A front-mounted tool hangs on a lift frame by four 20 mm pins, two on each side. I need the upright plate that takes the two pins on one side; the same plate must serve both sides.

Datum: the lift's pivot, x forward, z up, in mm. Pins: (332, −74) and (332, 78). They pass through two lift arms with a 28 mm gap between them, and the plate goes in that gap. Its front edge is welded to the tool's face plate at x 390, between z −96 and 129. The tool's two lugs are welded to it as well: the upper one lies on its top edge at z 129, and the lower one meets its inboard face between z 9 and 21. A cross tube of the lift, 60 mm in diameter, lies at (262, −25).

The operator picks the tool up alone on its upper pins. As it is raised it should swing back and come to rest with the lower holes in line. Worst load at a pin: 8 kN. 300 a year.

Picking up alone is what shapes this plate. Its rear edge has a straight stretch parallel to the line from the tube's centre to the upper pin, and 0.3 mm clear of the tube. Hung on the upper pins, the tool swings back until that edge meets the tube. The lower holes are then about 0.4 mm out of line, which a tapered pin pulls in.

The plate is 15 mm S355, laser-cut. In the 28 mm gap that leaves 13 mm of room, so it enters easily. At 8 kN the pin presses on its hole with 8,000 / (20 × 15) = 27 MPa, and at least 16 mm of steel surrounds each hole.

The front edge is straight over its full 225 mm for the weld to the face plate. The holes are reamed in line after welding, since heat would move finished ones.

The part in CadQuery (millimetres):

```python
"""Mount plate. The tool is hung on its upper pins; as it is lifted, the rear edge meets the lift's tube, and the lower holes are in line."""

import math
import cadquery as cq

CROSS_TUBE = 60
LIFT_TUBE = (262, -25)
TOOL_PINS = [(332, -74), (332, 78)]
TOOL_PIN = 20
FACE_U = 398
FACE_T = 8
MOUNT_T = 15
BOOM_LOW = 25
BOOM_TOP = 125
LUGS = (BOOM_LOW - 4, BOOM_TOP + 4)  # heights of the inner faces of the tool's two lugs; the plate ends under the upper one


def polar(r, angle, centre=(0, 0)):
    return centre[0] + r * math.cos(math.radians(angle)), centre[1] + r * math.sin(math.radians(angle))


def outline(*points):
    """A polygon; a third number rounds that corner."""
    corners = [p[:2] for p in points]
    flat = cq.Sketch().polygon(corners + corners[:1])
    for x, y, r in (p for p in points if len(p) > 2):
        flat = flat.reset().vertices(cq.selectors.NearestToPointSelector((x, y, 0))).fillet(r)
    return flat.reset()


(u, low), (_, high), back = *TOOL_PINS, FACE_U - FACE_T
slope = math.degrees(math.atan2(high - LIFT_TUBE[1], u - LIFT_TUBE[0]))
stop = polar(CROSS_TUBE / 2 + 0.3, slope - 90, LIFT_TUBE)
flat = (
    outline((*polar(-22, slope, stop), 8), (u - 22, low - 28, 27), (back, low - 22), (back, LUGS[1]), (u - 8, LUGS[1]), (u - 28, 100, 20), (*polar(30, slope, stop), 20))
    .push(TOOL_PINS)
    .circle(TOOL_PIN / 2, mode="s")  # reamed in line after welding
    .reset()
)
plate = cq.Workplane("XZ").placeSketch(flat).extrude(MOUNT_T / 2, both=True)

result = plate
```
